- Purpose: make an adjusting screw in an exoskeleton joint click as it turns, by pressing a ball on its hexagonal collar.
- Datum: the joint's pivot, with distances along the housing's neck; height counts outward from its face.
- Ball: 5 mm, at 101.5 mm, its top level with the face. It rises about 0.8 mm as a corner of the collar passes.
- Force on the ball: about 12 N at rest, and no more than 20 N at the top of its rise.
- Fixing point: an M2.5 tapped hole at 111 mm. The neck ends at 115 mm.
- Recess under the ball's side of the part: 8 mm wide, from 80 to 105 mm.
- Height available: 28 mm.
- Sweat and rain reach it. 400 a year.

A straight tail 18 mm long would be too stiff. In strip of 7 × 0.8 mm it has 3EI/L³, about 30 N/mm, so 0.8 mm of rise would add 24 N. The strip therefore runs from the screw up into a U-shaped loop 25 mm high, down again, and back under the loop to the ball. The loop bends too, and brings the rate down to roughly 6 N/mm. The force then goes from 12 to about 17 N, to be confirmed on samples.

At the tail's bend that is 17 × 18 = 306 N·mm, or about 410 MPa, which hard 301 strip bears while resisting sweat. The 7 mm width fits the 8 mm recess.

The blank is cut from hard strip and bent on a slide former. Its tail is set lower than it sits, which gives the preload: bent level with the ball's top, it would not press on the ball at all. The program therefore draws the free shape, with the tail 12 / 6 = 2 mm lower at the ball, and its tip about 1.5 mm nearer the pivot, because the load also pushes the tail towards the screw. Free, the tail ends 0.2 mm short of the ball's middle, so it is lifted on to the ball as the catch is screwed down. One 2.9 mm hole takes the screw.

The part in CadQuery (millimetres):

```python
"""Preload catch. A leaf spring whose tail presses a ball on the flats of the preload screw's collar with 12 N, so that it clicks over them. The thread's friction under the load of the joint's coil spring holds the setting. The catch is drawn free, as it is bent; once fitted, its tail lies level on the ball. X runs along the neck from the pivot, Y outward from the housing's face."""

import math
import cadquery as cq

NECK_L = 115
THRUST_Y = 103
NUT_H = 3
CATCH_W, CATCH_T, CATCH_BEND, CATCH_LEGS, CATCH_OUT, CATCH_SCREW_Y = 7, 0.8, 3.6, (83.5, 103.5), 25, 111
BALL_Y = THRUST_Y - NUT_H / 2
FREE_BEND, FREE_TIP = (1.1, 0.4), (1.5, 2.2)  # how much nearer the pivot, and how much lower, the tail's bend and tip lie when free: 2 mm lower at the ball
WEB_T = 1
CLEAR = {2.5: 2.9, 3: 3.4, 5: 5.5, 6: 6.6}


def polar(r, angle):
    """A point at distance r from the origin, its angle counted from +Y."""
    a = math.radians(angle)
    return cq.Vector(-r * math.sin(a), r * math.cos(a), 0)


def course(rounds):
    """The straight runs of a band that passes round circles (x, y, r): r is positive where it turns left, 0 at its ends. Each is (start, end, heading)."""
    runs = []
    for (x0, y0, r0), (x1, y1, r1) in zip(rounds, rounds[1:]):
        heading = math.degrees(math.atan2(y1 - y0, x1 - x0) - math.asin((r1 - r0) / math.hypot(x1 - x0, y1 - y0)))
        runs.append((cq.Vector(x0, y0, 0) - polar(r0, heading), cq.Vector(x1, y1, 0) - polar(r1, heading), heading))
    return runs


def turns(rounds):
    """The angle through which the band turns at each circle."""
    runs = course(rounds)
    return [math.copysign((b[2] - a[2]) * math.copysign(1, r) % 360, r) for a, b, (_, _, r) in zip(runs, runs[1:], rounds[1:])]


def band(rounds, width, thick=WEB_T):
    """A strip of webbing, padding or sheet along its course in XY, its width along Z."""
    off = thick / 2
    start, _, heading = course(rounds)[0]
    corner = start - polar(off, heading)
    outline = cq.Workplane("XY").moveTo(corner.x, corner.y)
    # out along the left side, then back along the other
    for side in (rounds, [(x, y, -r) for x, y, r in reversed(rounds)]):
        runs = course(side)
        start, _, heading = runs[0]
        p = start + polar(off, heading)
        outline = outline.lineTo(p.x, p.y)
        for (_, end, heading), turn, (x, y, r) in zip(runs, turns(side), side[1:]):
            p = end + polar(off, heading)
            mid, last = [cq.Vector(x, y, 0) + polar(off - r, heading + turn * f) for f in (0.5, 1)]
            outline = outline.lineTo(p.x, p.y).threePointArc((mid.x, mid.y), (last.x, last.y))
        _, end, heading = runs[-1]
        p = end + polar(off, heading)
        outline = outline.lineTo(p.x, p.y)
    return outline.close().extrude(width / 2, both=True)


CATCH_R, CATCH_TIP = (CATCH_LEGS[1] - CATCH_LEGS[0]) / 2 - 0.5, BALL_Y + 1.3
CATCH = [(NECK_L - 1, CATCH_T / 2, 0), (CATCH_LEGS[1] + CATCH_BEND, CATCH_T / 2 + CATCH_BEND, -CATCH_BEND), (CATCH_LEGS[1] - CATCH_R, CATCH_OUT - CATCH_R, CATCH_R),
         (CATCH_LEGS[0] + CATCH_R, CATCH_OUT - CATCH_R, CATCH_R), (CATCH_LEGS[0] + CATCH_BEND - FREE_BEND[0], CATCH_T / 2 + CATCH_BEND - FREE_BEND[1], CATCH_BEND),
         (CATCH_TIP - FREE_TIP[0], CATCH_T / 2 - FREE_TIP[1], 0)]

screw_hole = cq.Workplane("XZ", origin=(CATCH_SCREW_Y, 0, 0)).circle(CLEAR[2.5] / 2).extrude(1, both=True)
catch = band(CATCH, CATCH_W, CATCH_T).cut(screw_hole)

result = catch
```
